We need 120 a year of the wheel body that turns a rubber track round at the front of a small tracked carrier. It sits on the middle of a steel hub 68 mm in diameter, whose axis lies 170 mm above the inner face of the track's ground run, and it runs between two rows of guide horns that stand 28 mm apart at their roots. The tensioner can press the wheel against the track with 39 kN, while mud and stones get in from both sides.

The axis height fixes a radius of 170 mm. One flat disc running between the horns both carries and guides the track, so I laser cut it from 20 mm S355 plate. That leaves 4 mm to the horns on each side. The 68.4 mm bore slips over the hub for welding.

A solid disc would weigh 13.7 kg. Six 80 mm holes on a 205 mm circle take out 4.7 kg and let mud fall through. Between neighbouring holes 22.5 mm of steel remains. If a single spoke carried the whole 39 kN, its 22.5 × 20 mm section would see 87 MPa. The rim outside the holes is 27.5 mm deep, and about 28 mm remains round the hub.

The part in CadQuery (millimetres):

```python
"""Idler disc."""

import cadquery as cq

IDLER_R = 170
DISC_T = 20

result = (
    cq.Workplane("XY")
    .circle(IDLER_R)
    .circle(68.4 / 2)
    .extrude(DISC_T / 2, both=True)
    .cut(
        cq.Workplane("XY")
        .polarArray(205 / 2, 0, 360, 6)
        .circle(80 / 2)
        .extrude(DISC_T, both=True)
    )
)
```
